- Faces the slotted head of a twelve-string instrument, in full view of the player.
- Datum: back of the nut, centreline, head's wooden face.
- Head outline, half of it (x, y, corner radius): 25.5, 6, 12; 34.7, 20, 12; 27, 222, 1; 21.5, 223.5, 8; 9, 235, 12; 0, 229, 3.5.
- Two slots 16 mm wide, their middle lines 16 mm in from the side edges, which taper 2.2 degrees. They open from y = 17 to 196, with round far ends.
- The string nearest the middle on each side must not touch. Its underside falls from 5.7 mm above the face at x = 2.7, y = -3, to 5 mm below it at x = 18.3, y = 179.
- Handled with sweaty fingers. One per instrument, 400 a year.

Rosewood 1.5 mm thick, held on the router table by tape, gives a hard, dark face. Its outline follows the head, and the tightest inside corner, 3.5 mm in the crown's notch, still takes a 7 mm cutter. Varnish seals it against sweat.

The slots are 16 mm wide like those below, but start at y = 15, so their near edge stays clear of the opening in the wood.

The middle strings decide the one shaped detail. Each crosses the edge of the centre rib about 69 mm from the nut, and its underside is then only about 1.45 mm above the wood. A square edge 1.5 mm high would touch it. I bevel both edges of the rib by 1.2 mm at 45 degrees. The string then passes the bevel's upper edge with about half a millimetre to spare.

The model, in CadQuery:

```python
"""Head veneer."""

from math import radians, sin, tan
import cadquery as cq

NUT_W = 51
VENEER_T = 1.5
HEAD_HALF = 35.5
HEAD_TAPER = 2.2
FLARE_Y, HIP_Y, EAR_Y, CROWN = 6, 20, 222, [(21.5, 223.5, 8), (9, 235, 12), (0, 229, 3.5)]
SLOT_W = 16
SLOT_IN = 16
SLOT_FROM = 23
SLOT_TO = 188
RIB_BEVEL = 1.2  # on both edges of the centre rib, under the middle strings


def head_edge(hand, z=0):
    """The edge of the head's face on the treble (1) or bass (-1) side."""
    return cq.Workplane("XY").transformed(rotate=(0, 0, hand * HEAD_TAPER), offset=(hand * HEAD_HALF, 0, z))


def head_outline():
    edge = lambda y: HEAD_HALF - y * tan(radians(HEAD_TAPER))
    half = [(NUT_W / 2, FLARE_Y, 12), (edge(HIP_Y), HIP_Y, 12), (edge(EAR_Y), EAR_Y, 1), *CROWN]
    corners = half + [(-x, y, r) for x, y, r in half[-2::-1]]
    points = [cq.Vector(x, y) for x, y in [(NUT_W / 2, 0), *[c[:2] for c in corners], (-NUT_W / 2, 0)]]
    outline = cq.Workplane("XY").moveTo(NUT_W / 2, 0)
    for before, corner, after, (_, _, r) in zip(points, points[1:], points[2:], corners):
        u = (before - corner).normalized()
        v = (after - corner).normalized()
        half_angle = u.getAngle(v) / 2
        start = corner + u * (r / tan(half_angle))
        end = corner + v * (r / tan(half_angle))
        middle = corner + (u + v).normalized() * (r / sin(half_angle) - r)
        outline = outline.lineTo(start.x, start.y).threePointArc((middle.x, middle.y), (end.x, end.y))
    return outline.lineTo(-NUT_W / 2, 0).close().val()


def head_slot(hand):
    return (
        head_edge(hand)
        .center(-hand * SLOT_IN, (SLOT_FROM + SLOT_TO) / 2)
        .slot2D(SLOT_TO - SLOT_FROM + SLOT_W, SLOT_W, 90)
        .extrude(VENEER_T)
    )


def rib_bevel(hand):
    """The cutter for the bevel on the centre rib's edge along a slot."""
    return (
        head_edge(hand, VENEER_T - RIB_BEVEL)
        .center(-hand * (SLOT_IN + SLOT_W / 2 - RIB_BEVEL / 2), (SLOT_FROM + SLOT_TO) / 2)
        .slot2D(SLOT_TO - SLOT_FROM + RIB_BEVEL, RIB_BEVEL, 90)
        .extrude(VENEER_T, taper=-45)
    )


veneer = cq.Workplane(obj=cq.Solid.extrudeLinear(head_outline(), [], cq.Vector(0, 0, VENEER_T)))
for hand in (1, -1):
    veneer = veneer.cut(head_slot(hand)).cut(rib_bevel(hand))

result = veneer
```
